Behind the seat of a child's tricycle goes an open tray for a few toys, 50,000 a year.

Datum: the centre of the four mounting holes, on the brackets' top faces.

- Brackets: two steel plates, 24 mm wide and 64 mm long fore and aft, centred 58 mm to each side. Each is tapped M5 at 22 mm ahead and behind. The screws have 15 mm washers.
- The 45 mm cross tube lies under the brackets, its axis 8 mm ahead and 26.5 mm below.
- The 42 mm backbone leaves it forwards on the centre line, rising 28°. Its top is 20 mm above the datum at 50 mm ahead.
- The rear tyres' inner faces are 164 mm to each side.
- A separate swinging handle pivots 55 mm above the datum, on a 2.9 mm tapping screw and a 6 mm spacer at each side. The spacers start 130.25 mm out. The handle's 11 mm wide bow has its inner face 99.5 mm from the pivot and must come to rest 55° below level, to the rear.
- 250 N on the rear edge; rain.

The backbone comes into the space from the front, so the tray bridges it: a tunnel runs under it from front to rear, and the floor rests on the brackets on both sides. The tray is moulded in PP with a 2.2 mm wall. Its sides flare upwards so that it leaves the tool.

A band round the top, 256 by 172 mm, stiffens the rim. It carries the two pivot bosses, whose screw holes are formed by slides. Two thin heels reach below the floor at the rear, and the hanging handle lies against them at its 55°.

With 250 N on the rear edge, the tray levers about the brackets' rear ends. The load is 86 − 32 = 54 mm behind them and the front screws are 54 mm ahead, so each front screw holds 125 N. Under a 15 mm washer round a 6 mm hole that is 0.8 MPa. The shell's own strength at the edge remains to be tested.

The tunnel parts the floor into two troughs, and screws and washers close the mounting holes. With no others, rain could stand 65 mm deep, up to the rim. So each trough has a 6 mm drain hole through the floor, 77 mm to the side of the datum, between the bracket and the outer wall. Its edge is 4 mm clear of the bracket, and the water runs off over the cross tube.

The part in FreeCAD (millimetres):

```python
"""Basket. The origin lies 4 mm below the datum, on the brackets' undersides; y runs to the rear and z up."""

import math
import FreeCAD as App
import Part
from FreeCAD import Vector

DRAFT = 0.7
BASKET_WALL = 2.2
BAND_LOW = 47
BAND = (128, 86)
TUNNEL = (45, 37)
BRACKET_T = 4
BRACKET_X = 58
BRACKET_HOLES = (-22, 22)
BASKET = [(BRACKET_T, 88, 48), (20, 103, 62), (45, 116, 74), (71, 121.5, 79.5)]  # height, half width, half depth
BASKET_SCREWS = [(x, y) for x in (-BRACKET_X, BRACKET_X) for y in BRACKET_HOLES]
BASKET_DRAINS = [(-77, 0), (77, 0)]  # one in each trough, between bracket and outer wall
BASKET_HEEL = 53
BAIL_X = 131
BAIL_Z = 59
BAIL_REACH = 103
BAIL_W = 11
BAIL_T = 3.5
BAIL_HANG = 55
SPACER_L = 5
BAIL_BOSS = BAIL_X - (SPACER_L - BAIL_T) / 2


def sin(degrees):
    return math.sin(math.radians(degrees))


def cos(degrees):
    return math.cos(math.radians(degrees))


def tan(degrees):
    return math.tan(math.radians(degrees))


def post(d, root, tip, draft=DRAFT):
    """A boss or core pin along Z, d across at its tip and wider toward its root."""
    wide = d / 2 + abs(tip - root) * tan(draft)
    return Part.makeCone(wide, d / 2, abs(tip - root), Vector(0, 0, root), Vector(0, 0, tip - root))


def block(length, width, root, tip, draft=DRAFT):
    """A rib or pocket along Z, length by width at its tip and wider toward its root."""
    grow = 2 * abs(tip - root) * tan(draft)
    wires = []
    for z, l, w in ((root, length + grow, width + grow), (tip, length, width)):
        x, y = l / 2, w / 2
        corners = [(-x, -y), (x, -y), (x, y), (-x, y), (-x, -y)]
        wires.append(Part.makePolygon([Vector(px, py, z) for px, py in corners]))
    return Part.makeLoft(wires, True)


def ovals(*rows, ruled=False):
    """A loft through ellipses (z, half width, half depth)."""
    wires = [Part.Wire(Part.Ellipse(Vector(0, 0, z), a, b).toShape()) for z, a, b in rows]
    return Part.makeLoft(wires, True, ruled, False, 8)


def basket_body(inset):
    rows = [(z + inset * (z == BRACKET_T), a - inset * 1.15, b - inset * 1.15) for z, a, b in BASKET]
    half, high = TUNNEL[0] + inset, TUNNEL[1] + inset
    outline = [(-half - 2, -1), (half + 2, -1), (half - 4, high), (4 - half, high), (-half - 2, -1)]
    profile = Part.makePolygon([Vector(x, -BAND[1], z) for x, z in outline])
    tunnel = Part.Face(profile).extrude(Vector(0, 2 * BAND[1], 0))
    top_edges = [e for e in tunnel.Edges if e.BoundBox.ZMin > high - 1 and e.BoundBox.YLength > 1]
    tunnel = tunnel.makeFillet(6 + inset, top_edges)
    return ovals(*rows).cut(tunnel)


def pivot_hole():
    return post(2.1, BAIL_BOSS, BAIL_BOSS - 9, 0.6)


(a, b), top, t = BAND, BASKET[-1][0], BASKET_WALL
basket = (
    ovals((BAND_LOW, a, b), (top - 2, a - 1, b - 1), (top, a - 2.5, b - 2.5), ruled=True)
    .cut(ovals((BAND_LOW, a - t, b - t), (top - t - 0.3, a - t - 1.2, b - t - 1.2)))
    .fuse(basket_body(0))
    .removeSplitter()
)

heel = (BAIL_REACH - BAIL_T) * cos(BAIL_HANG) - BAIL_W / 2 * sin(BAIL_HANG)
for s in (-1, 1):
    basket = basket.fuse(block(1.6, 20, 26, -29).translated(Vector(s * BASKET_HEEL, heel - 10, 0)))
basket = basket.cut(basket_body(t))

for s in (-1, 1):
    basket = basket.fuse(block(7, 5, top - 1.5, BAIL_Z - 2.8).translated(Vector(s * (a - 5), 0, 0)))
    # the handle's pivot
    boss, hole = (
        pin.rotated(Vector(0, 0, 0), Vector(0, 1, 0), 90 * s).translated(Vector(0, 0, BAIL_Z))
        for pin in (post(6, a - 1.5, BAIL_BOSS), pivot_hole())
    )
    basket = basket.fuse(boss).cut(hole)

# screw holes and drains are alike
holes = [
    Part.makeCylinder(6 / 2, 2 * (t + 0.1), Vector(x, y, BRACKET_T - t - 0.1))
    for x, y in BASKET_SCREWS + BASKET_DRAINS
]
result = basket.cut(holes)
Part.show(result)
```
